Twelve magnets circle the stator of a small outrunner motor. A ring behind them must close their magnetic circuit and keep them from flying off. Four motors per craft: 2,000 rings a year.

Heights z from the motor's foot:
- Magnets: 7 x 3.6 x 1.4 mm, 0.26 g each, from z = 5.2 to 12.2, outer faces 9.1 mm from the axis; glued in.
- Above, an aluminium cap enters with an 18.56 mm spigot from z = 11.0, slotted to take the magnets' upper 1.2 mm, and has a 20 mm shoulder at z = 13.8; glued.
- The fixed foot's top is at z = 3.
- A bead of balancing putty, 0.6 mm high, goes inside, below the magnets.
- Speed: up to 40,000 rpm.
- Open to damp air, and the rotor should stay light.

The ring has to carry flux, so it is steel: plain S235, turned and bored from tube in one chucking so that both diameters run true, then blackened. Blackening keeps rust off in damp air only when it is oiled, and glue needs a dry surface: the ring is glued free of oil, and its bare faces are wiped with thin oil once the glue and the putty have set.

The 18.6 mm bore clears the magnets' corners, which reach 9.28 mm from the axis, and leaves a glue gap round the spigot. The outside is 20 mm, flush with the cap. That makes the wall 0.7 mm.

Strength is no problem. At 40,000 rpm each magnet pulls with 0.26 g x 8.4 mm x (4,190 rad/s)² = 38 N. With the ring's own mass that is about 24 MPa of hoop stress. Flux is tighter: half a magnet's width, 1.8 mm at roughly 0.8 T, crowds into 0.7 mm, about 2 T. The steel is near saturation and a little field leaks; a thicker wall would add mass at the largest radius.

The ring runs from z = 4 to 13.8. It clears the foot by 1 mm and leaves 1.2 mm under the magnets for putty.

CAD program (CadQuery, mm):

```python
"""Flux ring."""

import cadquery as cq

BELL_D = 20
RING_Z, RING_TOP, RING_BORE = 4, 13.8, 18.6
THIN_CHAMFER = 0.2


def turned(points):
    """A round piece, from the r, z points of its half section."""
    return cq.Workplane("XZ").polyline(points).close().revolve(360, (0, 0), (0, 1))


result = turned([(RING_BORE / 2, RING_Z), (BELL_D / 2 - THIN_CHAMFER, RING_Z), (BELL_D / 2, RING_Z + THIN_CHAMFER), (BELL_D / 2, RING_TOP),
                 (RING_BORE / 2 + THIN_CHAMFER, RING_TOP), (RING_BORE / 2, RING_TOP - THIN_CHAMFER)])
```
